Under a robot's turning column hangs a reducer whose flange, 450 mm across and 20 mm thick, must be clamped to the column's lower face. The reducer's body below the flange is 390 mm across. Eighteen M12 holes pass through the flange on a 428 mm circle, the first at 10°, and the column is threaded to match. The same piece must push a stop lever that lies 60.5 to 85 mm below the column's face. It meets the lever about 302 mm from the axis, 24 mm to either side of the 0° line, with up to 34 kN sideways. The lever's tip can swing in to a radius of 243 mm, and a fixed deck lies 85 mm down. 300 a year are needed.

Clamp and driver become one ring, sand-cast in ductile iron, since a lug standing out from a ring would waste much of a turned blank.

The ring's seat is 19.5 mm deep for the 20 mm flange. It therefore stays 0.5 mm off the column, and the screws' whole force goes through the flange. The bore of 394 mm clears the reducer's body.

Scallops 28 mm wide, open outward and downward, let the screw heads in. The heads bear on 19 mm of iron, so M12 × 60 screws suffice. The lug sits between two scallops.

It is 50 mm wide, 30 mm high and reaches to 306 mm. At its root the blow gives at most 34,000 × 66 / 12,100 mm³ = 185 MPa. The ring's outside radius of 236 mm clears the lever's tip by 7 mm, and the lug passes 3 mm over the deck.

The model, in build123d:

```python
"""Toothed ring, as it hangs under the column: z points up along the column's axis, the column's lower face lies at z = 335 and the fixed deck at z = 250, and the 0° line is +x. It clamps reducer 1 of those listed."""

import functools
import math
from typing import NamedTuple
from build123d import *

DRAFT = 1.5
LEAD_IN = 0.5
PITCH = {3: 0.5, 4: 0.7, 5: 0.8, 6: 1, 8: 1.25, 10: 1.5, 12: 1.75, 16: 2, 20: 2.5}
TAP_DRILL = {3: 2.5, 4: 3.3, 5: 4.2, 6: 5, 8: 6.8, 10: 8.5, 12: 10.2, 16: 14, 20: 17.5}
CLEARANCE = {3: 3.4, 4: 4.5, 5: 5.5, 6: 6.6, 8: 9, 10: 11, 12: 13.5, 16: 17.5, 20: 22, 24: 26}
COUNTERBORE = {5: 10, 6: 11, 8: 15, 10: 18, 12: 20, 16: 26}
KEYS = {5: (5, 3, 2.3), 6: (6, 3.5, 2.8), 10: (8, 5, 3.3)}  # DIN 6885, by width: height, depth in the shaft, depth in the hub
X, Y, Z = Vector(1, 0, 0), Vector(0, 1, 0), Vector(0, 0, 1)


def polar(r, angle, about=(0, 0)):
    return about[0] + r * math.cos(math.radians(angle)), about[1] + r * math.sin(math.radians(angle))


def bolt_circle(d, count, start=0):
    return [polar(d / 2, start + 360 * k / count) for k in range(count)]


def mirrored(half):
    """An outline from its half above the x axis."""
    return [*half, *[(x, -y, *corner) for x, y, *corner in reversed(half) if y]]


def facing(way, x=0, y=0, z=0):
    """The plane through a point that looks along an axis."""
    return Plane((x, y, z), x_dir=Y if way.X else X, z_dir=way)


def outline(points):
    """A flat face through points (x, y); a corner (x, y, "R5") is rounded and (x, y, "C1") chamfered."""
    if sum(a[0] * b[1] - a[1] * b[0] for a, b in zip(points, [*points[1:], points[0]])) < 0:
        points = points[::-1]
    spots = [Vector(*p[:2]) for p in points]
    corners = []
    for k, (point, here) in enumerate(zip(points, spots)):
        if len(point) == 2:
            corners.append([here])
            continue
        back, ahead = (spots[k - 1] - here).normalized(), (spots[(k + 1) % len(spots)] - here).normalized()
        size, half = float(point[2][1:]), math.radians(back.get_angle(ahead)) / 2
        if point[2][0] == "C":
            corners.append([here + back * size, here + ahead * size])
        else:
            run, crown = size / math.tan(half), size / math.sin(half) - size
            corners.append([here + back * run, here + (back + ahead).normalized() * crown, here + ahead * run])
    edges = []
    for corner, following in zip(corners, corners[1:] + corners[:1]):
        if len(corner) > 1:
            edges.append(Edge.make_three_point_arc(*corner) if len(corner) == 3 else Edge.make_line(*corner))
        if (corner[-1] - following[0]).length > 1e-6:
            edges.append(Edge.make_line(corner[-1], following[0]))
    return Face(Wire(edges))


def turned(profile, on=Plane.XY, mode=Mode.ADD):
    """Revolves a half section of (radius, height) points about the normal of a plane."""
    revolve(on.location * Plane.XZ.location * outline(profile), Axis(on.origin, on.z_dir), mode=mode)


def prism(shape, on, amount, taper=0, mode=Mode.ADD):
    """Extrudes a face, or the outline through a list of points, from a plane."""
    face = on.location * (shape if isinstance(shape, Face) else outline(shape))
    extrude(face if amount > 0 else -face, abs(amount), taper=taper, mode=mode)


class Holes(NamedTuple):
    """Like holes in one face, whose normal points out of the metal."""

    face: Plane
    spots: list
    d: float
    depth: float
    kind: str = "drilled"  # or blind, reamed, reamed blind, tapped, tapped through
    sink: tuple = (0, 0)  # counterbore: diameter, depth
    pitch: float = 0
    cone: float = 0  # countersink: diameter

    @property
    def core(self):
        """Diameter and depth of the drilling under a thread."""
        d = TAP_DRILL[self.d] if self.pitch == PITCH.get(self.d) else round(self.d - self.pitch, 1)
        return d, self.depth + (3 * self.pitch if self.kind == "tapped" else 0)

    def seats(self):
        """Where the screw heads bear."""
        return [self.face.location * Pos(x, y, -self.sink[1]) for x, y in self.spots]

    def threads(self):
        return [{"male": False, "d": self.d, "pitch": self.pitch, "from": tuple(s.position), "to": tuple((s * Pos(0, 0, -self.depth)).position)} for s in self.seats()]


def clear(face, spots, size, depth, sunk=0):
    return Holes(face, spots, CLEARANCE[size], depth, sink=(COUNTERBORE[size], sunk) if sunk else (0, 0))


def drill(*sets):
    """Blind holes end in the drill's point."""
    cuts = []
    for holes in sets:
        steps = [step for step in (holes.sink, (holes.d, holes.depth), holes.core if holes.kind == "tapped" else (0, 0)) if step[1]]
        tops = [0, *(depth for _, depth in steps)]
        point = 0.3 * steps[-1][0] if holes.kind in ("tapped", "blind", "reamed blind") else 0
        with BuildPart(mode=Mode.PRIVATE) as hole:
            turned([(0, 0), *[(d / 2, -z) for (d, depth), top in zip(steps, tops) for z in (top, depth)], (0, -tops[-1] - point)])
            if holes.cone:
                turned([(0, 0), (holes.cone / 2, 0), (0, -holes.cone / 2)])
        cuts += [holes.face.location * Pos(x, y) * hole.part for x, y in holes.spots]
    add(cuts, mode=Mode.SUBTRACT)


class Seat(NamedTuple):
    """A stepped bore under a face, with a lead-in: steps are (diameter, depth from the face)."""

    face: Plane
    steps: list


def bore(*seats):
    for seat in seats:
        mouth = seat.steps[0][0] / 2
        profile, top = [(0, 0), (mouth + LEAD_IN, 0)], LEAD_IN
        for d, depth in seat.steps:
            profile += [(d / 2, -top), (d / 2, -depth)]
            top = depth
        turned([*profile, (0, -top)], seat.face, Mode.SUBTRACT)


class Keyway(NamedTuple):
    """A key in a shaft of diameter d along z, on its +x side, between two heights."""

    d: float
    width: float
    start: float
    end: float

    @property
    def floor(self):
        return self.d / 2 - KEYS[self.width][1]

    @property
    def place(self):
        return Plane((self.floor, 0, (self.start + self.end) / 2), x_dir=Z, z_dir=X).location


class Spline(NamedTuple):
    """An involute spline, and the bore that is broached for it."""

    module: float
    teeth: int
    bore: float

    @property
    def tip(self):
        return tip_radius(self.module, self.teeth)


ELBOW_SPLINE = Spline(1.5, 20, 28.5)


def tip_radius(module, teeth):
    return module * (teeth + 2) / 2


class Reducer(NamedTuple):
    """A cycloidal reducer with its main bearing and seals: the carrier's face lies on z = 0, the body runs to +z."""

    ratio: float
    length: float
    body: float
    case_from: float
    flange: tuple  # diameter, from, to
    carrier: float
    bore: float  # of the carrier, round the input
    case_spots: list
    case_screw: int
    carrier_spots: list
    carrier_screw: int
    shaft: list  # the input's half section
    key: Keyway = None
    grease_way: float = 0  # the radius and the angle at which it passes through the carrier
    grease_angle: float = 0


DRAW_SCREW_AT = 100  # the input of reducer 2 is keyed and screwed onto the motor's shaft, and floats endwise in the reducer
REDUCER = {
    1: Reducer(51, 103, 390, 16, (450, 75, 95), 330, 135, bolt_circle(428, 18, 10), 12, bolt_circle(280, 18), 16, [(45, 40), (73, 40), (73, 60), (67.3, 60), (67.3, 150), (49.98, 150), (49.98, 156, "C0.5"), (45, 156)], grease_way=120, grease_angle=150),
    2: Reducer(201, 120, 330, 12, (376, 45, 70), 310, 56, bolt_circle(354, 24, 7.5), 12, bolt_circle(270, 18), 16, [(17.5, -40, "C0.5"), (27.8, -40), (27.8, 119, "C1"), (10, 119), (10, DRAW_SCREW_AT), (6.75, DRAW_SCREW_AT), (6.75, 34), (17.5, 34)], Keyway(35, 10, -40, 34), 105),
    3: Reducer(201, 105, 262, 11, (310, 75, 97), 250, 36, bolt_circle(288, 18, 10), 12, bolt_circle(228, 36), 10, [(0, 25), (17.8, 25), (17.8, 45), (24, 45), (24, 65), (17.8, 65), (17.8, 100), (ELBOW_SPLINE.tip, 104), (ELBOW_SPLINE.tip, 148, "C3"), (0, 148)], grease_way=96),
    4: Reducer(45, 123, 194, 4, (232, 37, 49), 172, 52, [s for s in bolt_circle(214, 20) if abs(s[0]) > 1], 8, bolt_circle(150, 12, 15), 10, [(15, 20), (25.8, 20), (25.8, 50), (32, 50), (32, 70), (25.8, 70), (25.8, 127), (22.48, 127), (22.48, 147), (21.25, 147), (21.25, 148.85), (22.48, 148.85), (22.48, 152, "C0.5"), (15, 152)], Keyway(45, 6, 129, 145)),
    5: Reducer(49, 85, 168, 4, (198, 67.5, 79.5), 154, 46, bolt_circle(184, 24, 7.5), 8, [polar(70, side * 22.5 * k) for side in (1, -1) for k in range(1, 6)], 8, [(0, -3), (12.48, -3, "C0.5"), (12.48, 20), (22.8, 20), (22.8, 35), (29, 35), (29, 55), (22.8, 55), (22.8, 80), (0, 80)], Keyway(25, 5, -1, 17), 35),
    6: Reducer(101, 58, 130, 4, (170, 8, 44), 112, 30, [s for s in bolt_circle(150, 12, 15) if s[1] > -70], 8, bolt_circle(100, 12, 15), 8, [(0, 12), (14.8, 12), (14.8, 22), (21, 22), (21, 40), (14.8, 40), (14.8, 60), (7.48, 60), (7.48, 78.5, "C0.5"), (0, 78.5)], Keyway(15, 5, 61.5, 77.5)),
}
REDUCER_1_Z = 240
COLUMN_Z = REDUCER_1_Z + REDUCER[1].flange[2]
RING_R, RING_BOTTOM, RING_TOP, RING_SCREW_Z = 235, 253, COLUMN_Z - 0.5, 296
RING_BORE, RING_SCALLOP = 394, 28
RING_FLOOR = REDUCER_1_Z + REDUCER[1].flange[1]
RING_LUG, RING_LUG_TOP = mirrored([(306, 25, "R8"), (215, 25)]), 283
RING_SEAT = Seat(facing(Z, z=RING_TOP), [(REDUCER[1].flange[0] + 0.2, RING_TOP - RING_FLOOR), (RING_BORE, RING_TOP - RING_BOTTOM)])
RING_HOLES = clear(facing(-Z, z=RING_SCREW_Z), REDUCER[1].case_spots, 12, RING_FLOOR - RING_SCREW_Z)


@functools.cache
def ring_body():
    with BuildPart() as body:
        turned([(0, RING_BOTTOM), (RING_R + 1, RING_BOTTOM), (RING_R - 1, RING_TOP), (0, RING_TOP)])
        prism(RING_LUG, Plane.XY.offset(RING_BOTTOM), RING_LUG_TOP - RING_BOTTOM, DRAFT)
    return body.part


with BuildPart() as ring:
    add(ring_body())
    with BuildSketch(Plane.XY.offset(RING_BOTTOM)):
        with PolarLocations(math.hypot(*RING_HOLES.spots[0]) + RING_SCALLOP, len(RING_HOLES.spots), 10):
            SlotCenterToCenter(2 * RING_SCALLOP, RING_SCALLOP)
    extrude(amount=RING_SCREW_Z - RING_BOTTOM, mode=Mode.SUBTRACT)
    bore(RING_SEAT)
    drill(RING_HOLES)

result = ring.part
```
